Two wheel arms of a bed robot turn on one cross shaft, held by four bearing blocks. This part hangs the blocks under the frame. Take x lengthwise from the shaft's line and y from the robot's centre.

- Frame, above: side rails 30 mm wide at y = ±345, with a nut slot for M6 along the middle of each underside. Two inner rails at y = ±200, also 30 wide, have their undersides at the same height. The frame is 720 mm wide.
- Blocks, below: top faces 80 × 44 mm, at y = ±152.3 and ±247.7, each with M8 threads at x = ±28. Their screws go in from above, before the whole is lifted to the frame.
- Screws inside the side rails, at x = ±15, must stay in reach of a key from below.
- Each arm pushes up with 1.17 kN at y = ±200, and twice that over bumps.
- Yearly need: five.

One plate across the whole frame keeps the four blocks in line, which separate brackets would not. It is 710 × 80 mm, as wide as the blocks, laser cut from 12 mm 6061-T6 plate, drilled in a jig and anodised.

I size it as if only the side rails held it. An arm's 1.17 kN, 145 mm inside the slot, makes 170 N·m. Through the two 9 mm holes at y = ±152.3 the section is 62 × 12 mm, and the stress 170,000 / 1,488 = 114 MPa. A bump doubles that to 228, under the yield of about 240. The inner rails lie right over the arms but help only a little: 1,340 mm long and held only at their ends, each gives way there at about 50 N/mm. The plate alone would give way at about 150, and bow nearly 8 mm under the standing load. It is the shaft that keeps it straight: a steel tube of 35 mm with a 28 mm bore, eleven times as stiff as the plate, it takes nearly all the bending between the outer blocks. The plate then bends most at those blocks' screws, 97 mm inside the slot, where a bump's 2.34 kN makes 228 N·m, or 153 MPa.

Eight 9 mm holes take the blocks' screws, whose heads stand up beside the inner rails. Four 6.6 mm holes at x = ±28 meet the side rails' slots, and four of 9 mm at x = ±15 let the key through. Ten further 6.6 mm holes are spares.

The part in OpenSCAD (millimetres):

```openscad
// Pivot plate.

$fn = 96;

SIDES = [-1, 1];
CLEAR_6 = 6.6;
CLEAR_8 = 9;
P = 30;
FRAME_W = 720;
SIDE_Y = (FRAME_W - P) / 2;
MOUNT_W = 80;
MOUNT_L = 710;
MOUNT_T = 12;
ROCKER_Y = 200;
BLOCK_T = 44;
BUSH_FLANGE = 2;
END_FLOAT = 0.2;
SLEEVE_L = 47;
BLOCK_GAP = SLEEVE_L / 2 + BUSH_FLANGE + END_FLOAT;
eps = 0.01;

function grid(length, width) = [for (i = SIDES, j = SIDES) [i * length / 2, j * width / 2]];

module oblong(length, width, corner) {
    offset(r = corner)
        square([length - 2 * corner, width - 2 * corner], center = true);
}

module holes(d, spots, thickness) {
    for (p = spots)
        translate([p[0], p[1], -eps])
            cylinder(d = d, h = thickness + 2 * eps);
}

BLOCK_SCREWS = [for (x = [-28, 28], s = SIDES, k = SIDES) [x, s * (ROCKER_Y + k * (BLOCK_GAP + BLOCK_T / 2))]];
MOUNT_SCREWS = grid(56, 2 * SIDE_Y);
POST_KEYS = grid(P, 2 * SIDE_Y);  // through these a key reaches the screws inside the side rails
PIVOT_SPARES = [for (s = SIDES, y = [-295, -100, 0, 100, 295]) [s * 25, y]];

difference() {
    linear_extrude(height = MOUNT_T)
        oblong(MOUNT_W, MOUNT_L, 3);
    holes(CLEAR_6, concat(MOUNT_SCREWS, PIVOT_SPARES), MOUNT_T);
    holes(CLEAR_8, concat(BLOCK_SCREWS, POST_KEYS), MOUNT_T);
}
```
